- Task: right-hand jaw of a sprung clamp for phones 58 to 75 mm wide and about 10 mm thick. It also carries the phone's lower edge, 1.6 N, at y = -26.9.
- Datum: clamp centre, x right, y up, z forward. The phone's back lies at z = 10.6.
- The clamp body ends at x = 20.5. It has a side slot 57.6 mm tall from z = 3.6 to 6.5, and a 2 mm guide groove at y = -7.7, open down to z = 1.6. Its rims, with inner faces at x = ±18.5, can serve as stops. Between them the body is hollow: there is room under the slide down to z = 1.6 where y is ±18 to ±25.5, and from z = 2.35 to 7.75 along the spring.
- Travel 12.5 mm, opposite to the other jaw, through a pinion at the centre: module 0.8, 14 teeth, 20°. The other slide shares the plane, turned half round about the centre, and must be cleared.
- Spring: 5 mm across, 32 mm long when shut, seated on the body at (17.7, -12.4), 5.6 to 8.7 N; it closes the jaw and needs a 2 mm pin to hold it.
- Rubber pad 19 x 5.4 x 1.5 mm, centred on z = 19.
- Opened by children's hands; 100 a year.

Wall, slide and rack in one piece leave no joint to work loose. PA12 powder printing can do that without a mould. The slide is printed flat so that the rack's teeth lie within the layers.

The slide is 2.5 mm thick, with 0.2 mm of play on each face. A keel 1.6 mm wide runs along it and stays guided over 26 mm even when open. Its tip stops the jaw when shut, and two lugs stop it when open. The spring lies in a window in the slide, and a boss takes its pin. The rack's teeth are cut short, to 0.64 mm above the pitch line, to clear the small pinion's roots.

The wall is 2.4 mm thick and curls inward on a 33 mm radius, so it reaches just past the phone's edge. At 8.7 N on a 14 mm lever its foot sees about 2 MPa. A low swelling holds the pad, sunk 0.6 mm. Three ribs outside give fingers a hold. A 1.6 mm ledge reaches 3 mm under the phone.

The model, in CadQuery:

```python
"""Right jaw."""

from math import cos, pi, radians, sin, tan
import cadquery as cq

CRADLE_W = 41
BACK_T = 3.6
RIM = 2
ROOM_X = CRADLE_W / 2 - RIM
SLIDE_H, SLIDE_T = 57, 2.5
SLIDE_PLAY, JAW_TRAVEL = 0.2, 12.5  # shut, 56.4 between the pads; open, 80.8 between the noses; for phones 58 to 75 wide
SLIDE_Z = BACK_T + SLIDE_PLAY
SLIDE_MID, SLIDE_TOP = SLIDE_Z + SLIDE_T / 2, SLIDE_Z + SLIDE_T
LUG_Y = 22.5
LUG = (2.5, 4, 1.7)
EDGE_PLAY = 0.3
KEEL_Y = 7.7
KEEL_W = 1.6
RACK_MODULE, JAW_PINION_TEETH, PRESSURE_ANGLE, RACK_ADDENDUM, THINNING = 0.8, 14, 20, 0.8, 0.12  # stub racks clear the small pinion's roots
RACK_Y, ARM_Y = RACK_MODULE * JAW_PINION_TEETH / 2, 19.5
SPRING_Y = 12.4
SPRING_X = -17.7
SPRING_L = 32
SPRING_D = 5
WINDOW_PLAY = 0.4
PIN_HOLE = 1.9
PIN_BOSS = 4.2
JAW_X, JAW_WALL, JAW_R, JAW_CURL_Z, JAW_CURL = 38, 2.4, 33, 10, 50
JAW_FOOT, JAW_HEEL, JAW_COVE, JAW_EDGE = 6, 2, 2, 0.5
ARCH_Z, ARCH, TONGUE, TONGUE_GAP = 14.5, (29.3, 16.5), (21.2, 11), 1.5  # half axes
GRIP_RIBS, GRIP_RIB_R, GRIP_RIB_H = [(12, 38), (17, 34), (22, 26)], 0.8, 0.45  # angle round the curl, length
SWELLING = [(29.1, 19, 12, 4), (30.1, 18.8, 14.6, 5), (32.6, 17.8, 17.4, 6.6), (36.4, 16, 20.4, 8.8)]  # x, z and half axes, from its crest into the wall
PAD_T, PAD_H, PAD_W, PAD_SUNK, PAD_PLAY = 1.5, 19, 5.4, 0.6, 0.15
PAD_X, PAD_Z = SWELLING[0][0] + PAD_SUNK, SWELLING[0][1]
LEDGE, LEDGE_T, LEDGE_R = [(36.5, 5.3), (34, 5.3), (25.2, 13.2), (25.2, 18), (36.5, 18)], 1.6, 2


def polar(r, angle):
    return r * cos(angle), r * sin(angle)


def slide():
    """The left slide, shut: its arm carries the rack and has a window for the spring. The right one is the same, turned half round."""
    pitch, lean = pi * RACK_MODULE, tan(radians(PRESSURE_ANGLE)) * RACK_MODULE
    root, tip, half = RACK_Y + 1.25 * RACK_MODULE, RACK_Y - RACK_ADDENDUM * RACK_MODULE, pitch / 4 - THINNING / 2
    flanks = [(-half - 1.25 * lean, root), (-half + RACK_ADDENDUM * lean, tip), (half - RACK_ADDENDUM * lean, tip), (half + 1.25 * lean, root)]
    rack = [((k + 0.5) * pitch + x, y) for k in range(-2, 7) for x, y in flanks]
    outer, inner, notch = JAW_FOOT - JAW_X, -SLIDE_PLAY, -ROOM_X - EDGE_PLAY
    outline = [
        (outer, -SLIDE_H / 2), (inner, -SLIDE_H / 2), (inner, -ARM_Y - 2 * EDGE_PLAY), (notch, -ARM_Y - 2 * EDGE_PLAY), (notch, root), *rack,
        (ROOM_X, root), (ROOM_X, ARM_Y), (inner, ARM_Y), (inner, SLIDE_H / 2), (outer, SLIDE_H / 2),
    ]
    window = cq.Workplane(origin=(SPRING_X - WINDOW_PLAY, SPRING_Y, SLIDE_Z)).box(
        SPRING_L + WINDOW_PLAY, SPRING_D + WINDOW_PLAY, SLIDE_T, centered=(False, True, False)
    )
    # Lugs that meet the cradle's rim when the jaw is wide open
    lugs = (
        cq.Workplane(origin=(JAW_TRAVEL - ROOM_X + LUG[0] / 2, 0, SLIDE_Z))
        .pushPoints([(0, -LUG_Y), (0, LUG_Y)])
        .rect(*LUG[:2])
        .extrude(-LUG[2])
    )
    # Keel from the wall to the arm's end: 7.7 off the pull, it is guided over 26 to 39
    keel = cq.Workplane(origin=(JAW_WALL - JAW_X, KEEL_Y, SLIDE_Z - LUG[2])).box(
        ROOM_X + JAW_X - JAW_WALL, KEEL_W, LUG[2], centered=(False, True, False)
    )
    # Boss for the spring's pin
    boss = cq.Workplane(origin=(SPRING_X + SPRING_L, SPRING_Y, SLIDE_MID)).box(
        ROOM_X - SPRING_X - SPRING_L, PIN_BOSS, PIN_BOSS, centered=(False, True, True)
    )
    pin_hole = (
        cq.Workplane("YZ", origin=(ROOM_X, SPRING_Y, SLIDE_MID))
        .circle(PIN_HOLE / 2)
        .extrude(SPRING_L / 2, both=True)
    )
    return (
        cq.Workplane(origin=(0, 0, SLIDE_Z))
        .polyline(outline)
        .close()
        .extrude(SLIDE_T)
        .cut(window)
        .union(lugs)
        .union(keel)
        .union(boss)
        .cut(pin_hole)
    )


def jaw_section():
    """The right wall as seen from above, with its foot on the slide."""
    foot, inside = JAW_X - JAW_FOOT, JAW_X - JAW_WALL

    def curl(r, angle):
        x, z = polar(r, radians(angle))
        return JAW_X - JAW_R + x, JAW_CURL_Z + z

    return (
        cq.Workplane("XZ")
        .moveTo(foot, SLIDE_Z)
        .lineTo(JAW_X - JAW_HEEL, SLIDE_Z)
        .tangentArcPoint((JAW_HEEL, JAW_HEEL))
        .lineTo(JAW_X, JAW_CURL_Z)
        .threePointArc(curl(JAW_R, JAW_CURL / 2), curl(JAW_R, JAW_CURL))
        .lineTo(*curl(JAW_R - JAW_WALL, JAW_CURL))
        .threePointArc(curl(JAW_R - JAW_WALL, JAW_CURL / 2), (inside, JAW_CURL_Z))
        .lineTo(inside, SLIDE_TOP + JAW_COVE)
        .tangentArcPoint((-JAW_COVE, -JAW_COVE))
        .lineTo(foot, SLIDE_TOP)
        .close()
    )


def swelling():
    """A low hump inside the tongue, which fades into the wall all round; the pad lies sunk in its crest."""
    sections = [cq.Workplane("YZ", origin=(x, 0, z)).ellipse(*axes).val() for x, z, *axes in SWELLING]
    hump = cq.Workplane(obj=cq.Solid.makeLoft(sections))
    limit = (
        cq.Workplane("XZ", origin=(JAW_X - JAW_R, 0, JAW_CURL_Z))
        .circle(JAW_R - JAW_WALL / 2)
        .extrude(SLIDE_H / 2, both=True)
    )
    pad = (
        cq.Workplane("YZ", origin=(PAD_X, 0, PAD_Z))
        .slot2D(PAD_H + 2 * PAD_PLAY, PAD_W + 2 * PAD_PLAY)
        .extrude(-PAD_T)
    )
    return hump.intersect(limit).cut(pad)


def jaw_wall():
    """The right wall; the left is its mirror image."""
    arch = (
        cq.Workplane("YZ")
        .moveTo(-ARCH[0], 0)
        .lineTo(ARCH[0], 0)
        .lineTo(ARCH[0], ARCH_Z)
        .ellipseArc(*ARCH, 0, 180)
        .close()
        .extrude(JAW_X + 1)
    )
    wall = jaw_section().extrude(SLIDE_H / 2, both=True).intersect(arch)
    wall = wall.edges("%BSPLINE").fillet(JAW_EDGE).union(swelling())
    # Slot round the tongue
    upper = cq.Workplane(origin=(0, 0, ARCH_Z)).box(JAW_X + 1, SLIDE_H, SLIDE_H, centered=(False, True, False))
    slot = (
        cq.Workplane("YZ", origin=(0, 0, ARCH_Z))
        .ellipse(*[half + TONGUE_GAP for half in TONGUE])
        .moveTo(0, 0)
        .ellipse(*TONGUE)
        .extrude(JAW_X + 1)
        .intersect(upper)
    )
    wall = wall.cut(slot)
    for angle, length in GRIP_RIBS:
        x, z = polar(JAW_R + GRIP_RIB_H - GRIP_RIB_R, radians(angle))
        rib = (
            cq.Workplane("XZ", origin=(JAW_X - JAW_R + x, 0, JAW_CURL_Z + z))
            .circle(GRIP_RIB_R)
            .extrude(length / 2, both=True)
        )
        wall = wall.union(rib)
    return wall


def ledge():
    """The phone's lower edge rests on this."""
    return (
        cq.Workplane("XZ", origin=(0, -SLIDE_H / 2, 0))
        .polyline(LEDGE)
        .close()
        .extrude(-LEDGE_T)
        .edges("|Y")
        .edges("<X")
        .fillet(LEDGE_R)
    )


result = jaw_wall().union(ledge()).union(slide().rotate((0, 0, 0), (0, 0, 1), 180))
```
